In a servo's gear train this wheel takes 119 N at stall from a 12-tooth pinion (module 0.3, shift +0.4) 9.0 mm away and turns a second pinion on its own axis, at 170 rpm in grease. That second pinion offers a seat of 18 teeth turned down to 7.2 mm across, 2.3 mm long from a shoulder at z = 0, and the joint may see 1.0 N m. The ratio is 4:1, other gears turn up to z = -0.4 and a bearing starts at z = 2.7, and a steel collar 6.53 mm across stands 10.8 mm away on the far side; the yearly need is 50,000.

The mate fixes 48 teeth of module 0.3. The shift of -0.4 keeps the 9.0 mm centres and does a second job: the tips come to 7.38 mm radius and clear the collar by 0.15 mm. Unshifted teeth would leave only about 0.03.

I estimate about 1,900 MPa on the flanks at stall, so the wheel is hobbed in case-hardening steel and then hardened. It uses the seat's full 2.3 mm as its face.

A toothed hole would key it, but hardening moves such a hole and it can't easily be ground afterwards. A plain bore can. It is ground to 7.165 mm, an interference of 0.035 mm on the seat's tooth tips, and drives by friction alone. I estimate that it holds 1.6 N m against the 1.0 asked, which a torque test has to confirm. Both ends of the bore have a 0.1 mm lead-in.

The model, in FreeCAD:

```python
"""Third wheel."""

import math
import FreeCAD as App
import Part
from FreeCAD import Vector

third_wheel = (0.3, 48, -0.4, 0.03)
pressure_angle = 20
third_t = 2.3
large_stub_d = 7.2
third_press = 0.035  # the third wheel has no key, and drives by its fit alone
bore_lead_in = 0.1


def pitch_r(gear):
    return gear[0] * gear[1] / 2


def tip_r(gear):
    return pitch_r(gear) + gear[0] * (1 + gear[2])


def polar(r, angle):
    return Vector(r * math.cos(angle), r * math.sin(angle), 0)


def spline(points):
    curve = Part.BSplineCurve()
    curve.interpolate(points)
    return curve.toShape()


def gear_plan(gear):
    """Involute teeth with rounded roots, one tooth on +x."""
    module, teeth, shift, backlash = gear
    pitch, pressure = pitch_r(gear), math.radians(pressure_angle)
    base, root, tip = pitch * math.cos(pressure), pitch - module * (1.25 - shift), tip_r(gear)
    involute = lambda a: math.tan(a) - a
    at_base = (module * (math.pi / 2 + 2 * shift * math.tan(pressure)) - backlash) / (2 * pitch) + involute(pressure)
    half = lambda r: at_base - involute(math.acos(min(base / r, 1)))
    foot, step = root + 0.2 * module, 2 * math.pi / teeth
    radii = [foot + (tip - foot) * k / 4 for k in range(5)]
    edges = []
    for middle in (k * step for k in range(teeth)):
        edges.append(spline([polar(r, middle - half(r)) for r in radii]))
        edges.append(Part.Arc(polar(tip, middle - half(tip)), polar(tip, middle), polar(tip, middle + half(tip))).toShape())
        edges.append(spline([polar(r, middle + half(r)) for r in reversed(radii)]))
        edges.append(Part.Arc(polar(foot, middle + half(foot)), polar(root, middle + step / 2), polar(foot, middle + step - half(foot))).toShape())
    return Part.Face(Part.Wire(edges))


def turned(*points):
    """A half section through (radius, z) points, revolved about z."""
    corners = [Vector(r, 0, z) for r, z in points]
    section = Part.Face(Part.makePolygon(corners + corners[:1]))
    return section.revolve(Vector(0, 0, 0), Vector(0, 0, 1), 360)


def bore(bore_d, height):
    """A through bore with a lead-in at each end."""
    r = bore_d / 2
    return turned((0, 0), (r + bore_lead_in, 0), (r, bore_lead_in), (r, height - bore_lead_in), (r + bore_lead_in, height), (0, height))


wheel = gear_plan(third_wheel).extrude(Vector(0, 0, third_t))
wheel = wheel.cut(bore(large_stub_d - third_press, third_t))  # grips the pinion's serrated stub

result = wheel
Part.show(result)
```
